This part holds a floor jack's rear wheel and lets it swivel. A thrust bearing of 20 × 47 × 18 mm, with a ball circle of about 33.5 mm, presses on its top 69 mm above the floor, and a 19.8 mm stem with a 4 mm head comes up through it into the bearing. The wheel is 55 mm in diameter and 30 mm wide, and runs on a 31.5 mm long sleeve round an 8 mm rivet. The load is 6.5 kN, and the wheel must follow when the jack is pushed any way. The jack's side plate stands 46 mm from the swivel axis. Yearly need: 40,000, for wet workshop floors.

To follow, the wheel must trail the swivel axis. I set the rivet 16 mm off it: the load then stays inside the ball circle's 16.75 mm radius and doesn't tip the bearing, and the turning wheel reaches 44.4 mm, which clears the side plate.

The fork is a U of 5 mm S355, blanked, formed in one stroke and pierced. The inside bend radius equals the thickness. The gap of 32 mm lets the sleeve slip in with 0.5 mm to spare, and the legs close on it as the rivet is set. Each leg takes 3.25 kN, which bears on the 8 mm rivet with 81 MPa.

The legs lean from a 44 mm long crown towards the rivet and end 14 mm above the floor. The stem's hole is punched 20.2 mm, 0.4 over the stem. The fork is powder coated.

The part in OpenSCAD (millimetres):

```openscad
// Caster fork. z runs up the swivel axis from the crown's top, which is 69 mm above the floor.

$fn = 96;

PLAY = 0.1; // added to the radius of each hole
BRACKET_Z = 91;
BRACKET_T = 4;
CASTER_D = 55;
TRAIL = 16;
RIVET_D = 8;
RACE_BORE = 20;
RACE_H = 18;
FORK_T = 5;
FORK_R = 5;
FORK_HALF = 21;
CROWN = 22;
FORK_HOLE = RACE_BORE + 2 * PLAY; // punched, and 0.4 over the headed stem
FORK_Z = BRACKET_Z - BRACKET_T - RACE_H;
FORK_DROP = FORK_Z - CASTER_D / 2;
FORK_LEG = [[-CROWN, 0], [-CROWN, -15, 6], [1, -55, 14], [30, -55, 12], [30, -34, 12], [CROWN, -17, 6], [CROWN, 0]];
eps = 0.01;

function xz(c) = [c[0], c[1]];
function unit(v) = v / norm(v);

// The arc of radius r that rounds corner b, on the way from a to c.
function arc(a, b, c, r) =
    let (
        u = unit(a - b),
        v = unit(c - b),
        half_angle = acos(u * v) / 2,
        inward = unit(u + v),
        centre = b + inward * r / sin(half_angle),
        middle = atan2(-inward[1], -inward[0]),
        sweep = sign(cross(b - a, c - b)) * (180 - 2 * half_angle),
        steps = ceil($fn * abs(sweep) / 360)
    )
    [for (i = [0 : steps])
        let (angle = middle + sweep * (i / steps - 0.5))
        centre + r * [cos(angle), sin(angle)]];

// A block 2 * half wide along y, with corners [x, z] or [x, z, radius].
module outline(corners, half) {
    n = len(corners);
    points = [
        for (i = [0 : n - 1])
            let (c = corners[i])
            each len(c) > 2
                ? arc(xz(corners[(i + n - 1) % n]), xz(c), xz(corners[(i + 1) % n]), c[2])
                : [xz(c)]
    ];
    rotate([90, 0, 0])
        linear_extrude(2 * half, center = true)
            polygon(points);
}

// A section 2 * half wide and height tall, hung from top, with its upper corners rounded.
module arch(half, top, height, r) {
    hull() {
        for (side = [-1, 1])
            translate([side * (half - r), top - r])
                circle(r);
        translate([-half, top - height])
            square([2 * half, height - r]);
    }
}

// An inverted U along x, whose legs have the outline side.
module channel(side, half, t, r) {
    top = side[0][1];
    reach = 200;
    intersection() {
        outline(side, half + 1);
        rotate([90, 0, 90])
            linear_extrude(2 * reach, center = true)
                difference() {
                    arch(half, top, reach, r + t);
                    arch(half - t, top - t, reach, r);
                }
    }
}

module rivet_hole() {
    translate([TRAIL, 0, -FORK_DROP])
        rotate([90, 0, 0])
            cylinder(h = 2 * (FORK_HALF + eps), r = RIVET_D / 2 + PLAY, center = true);
}

difference() {
    channel(FORK_LEG, FORK_HALF, FORK_T, FORK_R);
    translate([0, 0, -FORK_T - eps])
        cylinder(h = FORK_T + 2 * eps, d = FORK_HOLE);
    rivet_hole();
}
```
